The spray tank of a tracked machine sits on top of the hull and comes off with its pump and valve as one unit. This part carries them. The datum is the middle of the tank's underside; y is forward.
- Tank: 540 x 372 mm, with a 42 mm outlet boss at y 60. All that stands or hangs on the part weighs 390 N, with shocks of 3 g.
- Two hull rails carry it, 562 apart inside. The hull is 620 wide over its walls, which end 4 below the rails' tops, clear of the part's bends, and have M6 threads 12.7 below those tops at y -152, 8 and 168.
- Strap bolts, M6: x 209 to each side, y 193 to front and rear.
- Pump: four M5 studs, 78 x 50 apart about x -185, y 0.
- Valve: M5 studs at (216, -82) and (256, -122). Hose clips: M5 studs at (-90, -140) and (150, -140).
- The hull is welded, so its width and hole positions vary.
- 300 a year.

This is a plate across two rails, fixed from the sides where a spanner reaches. S235 of 3.04 mm is laser-cut, and three edges are folded down.

At 3 g the load is 1,170 N, and over the 562 mm span it gives 82 N m. The weakest section runs through the outlet's 54 mm hole, right at midspan: 376 mm of plate is left, at about 142 MPa.

The side skirts are 27 mm deep and take the bolts. Each stands 1.6 mm off the hull, the thickness of an M6 washer, so a slightly wide hull still fits. The bolt holes are slots 11 mm long, which allow 2.5 mm of error either way along the hull. In height they are 8.5 mm, which allows 1.25 mm up or down. The usual 6.6 mm would allow only 0.3 mm, less than a welded hull and a folded skirt can vary, and some bolts would miss their threads. An M6 washer still covers the slots in height. The rear edge has a 21 mm lip that stiffens it; its corners are rounded to 12 mm.

Pump, valve and clips get 5 mm holes for pressed-in studs, so no bolt heads stand up under the tank.

The part in build123d (millimetres):

```python
"""Shelf. From the middle of the tank's underside."""

from build123d import *

SIDES = (-1, 1)  # left, right
CUT = Mode.SUBTRACT
Z = Vector(0, 0, 1)
T_THIN, T_NOSE, T_BOX, T_DECK, T_SHELF, T_WALL = 1.52, 1.9, 2.28, 2.66, 3.04, 3.42
T_ARM = 4.76
T_LEVER = 7.94
BEND = {T_THIN: 1.6, T_NOSE: 2.5, T_BOX: 2.5, T_DECK: 3, T_SHELF: 4, T_WALL: 4, T_ARM: 6, T_LEVER: 15}
POST_TUBE = (25.4, 25.4, 1.5, 3)
CLEAR = {3: 3.4, 4: 4.5, 5: 5.5, 6: 6.6, 8: 9, 10: 11}
HALF, TOP = 310, 485
NOSE_Y0 = 840
TOP_RAIL_Z = TOP - POST_TUBE[1] / 2
SHELF_Y0, SHELF_LIP, SHELF_LIP_HALF, SHELF_SKIRT = 410, 21, 238, 27
SHELF_TOP = TOP + T_SHELF
SHELF_BOLT_Y = (470, 630, 790)
SHELF_GAP, SHELF_SLOT = 1.6, (11, 8.5)  # each skirt clears the hull by a washer, and its bolts lie in slots with room in height too
TANK = (540, 372, 203)
TANK_Y = 622
OUTLET_AT = (0, 60)
VALVE_AT = (236, -102)
VALVE_STUDS = [(-20, 20), (20, -20)]
T_STRAP = T_NOSE
STRAP_X = 209
EYE_THICK = 7  # DIN 444 M6
EYE_Y = TANK[1] / 2 + T_STRAP + 1.6 + EYE_THICK / 2
PUMP_AT, PUMP_STUDS = (-185, 0), (78, 50)
HOSE_CLIP_X, HOSE_CLIP_Y, HOSE_CLIP_STUD = (-90, 150), -156, 16  # under the shelf


def grid(wide, high, centre=(0, 0)):
    return [(centre[0] + i * wide / 2, centre[1] + j * high / 2) for i in SIDES for j in SIDES]


def holes(d, places, depth=None):
    with Locations(*places):
        Hole(d / 2, depth)


def figure(points, plane=Plane.XY, radius=0):
    """A closed outline; a third number rounds that corner, radius all of them."""
    clockwise = sum((b[0] - a[0]) * (b[1] + a[1]) for a, b in zip(points, points[1:] + points[:1])) > 0
    with BuildSketch(plane) as sketch:
        with BuildLine():
            Polyline(*[p[:2] for p in points[::-1 if clockwise else 1]], close=True)
        make_face()
        for p in points:
            if r := p[2] if len(p) > 2 else radius:
                fillet(sketch.vertices().sort_by_distance((*p[:2], 0))[0], r)
    return sketch.sketch.face()


def bent(points, t, plane, radius=None):
    """The section of a bent sheet: points run along one face, and the metal lies to their left."""
    r, corners = radius or BEND[t], [Vector(*p) for p in points]
    ways = [(b - a).normalized() for a, b in zip(corners, corners[1:])]
    near, far = [], []
    for p, a, b in zip(corners, ways[:1] + ways, ways + ways[-1:]):
        q, turn = p + Z.cross(a + b) * t / (1 + a.dot(b)), a.cross(b).Z
        outer, inner = (r + t, r) if abs(turn) > 1e-6 else (0, 0)
        near.append((p.X, p.Y, outer if turn > 0 else inner))
        far.append((q.X, q.Y, inner if turn > 0 else outer))
    return figure(near + far[::-1], plane)


rear, front, edge = SHELF_Y0 - TANK_Y, NOSE_Y0 - TANK_Y, HALF + SHELF_GAP + T_SHELF
lip = rear - BEND[T_SHELF] - T_SHELF
with BuildPart() as part:
    extrude(bent([(edge, -SHELF_SKIRT), (edge, 0), (-edge, 0), (-edge, -SHELF_SKIRT)], T_SHELF, Plane.XZ.offset(-front)), front - rear)
    extrude(bent([(rear + 10, 0), (lip, 0), (lip, -SHELF_LIP)], T_SHELF, Plane.YZ), SHELF_LIP_HALF, both=True)
    corners = part.edges().filter_by(Axis.Y).filter_by(lambda e: e.center().Y < rear and e.center().Z < 1 - SHELF_LIP)
    fillet(corners, 12)
    extrude(figure([(rear, -10), (rear + 20, -SHELF_SKIRT), (rear, -SHELF_SKIRT)], Plane.YZ), edge, both=True, mode=CUT)
    with BuildSketch(Plane.YZ), Locations(*[(y - TANK_Y, TOP_RAIL_Z - SHELF_TOP) for y in SHELF_BOLT_Y]):
        SlotOverall(*SHELF_SLOT)
    extrude(amount=edge, both=True, mode=CUT)
    holes(CLEAR[6], grid(2 * STRAP_X, 2 * EYE_Y), 5)
    holes(5, grid(*PUMP_STUDS, PUMP_AT) + [(x, HOSE_CLIP_Y + HOSE_CLIP_STUD) for x in HOSE_CLIP_X], 5)
    holes(5, [(VALVE_AT[0] + x, VALVE_AT[1] + y) for x, y in VALVE_STUDS], 5)
    holes(54, [OUTLET_AT], 5)

result = part.part
```
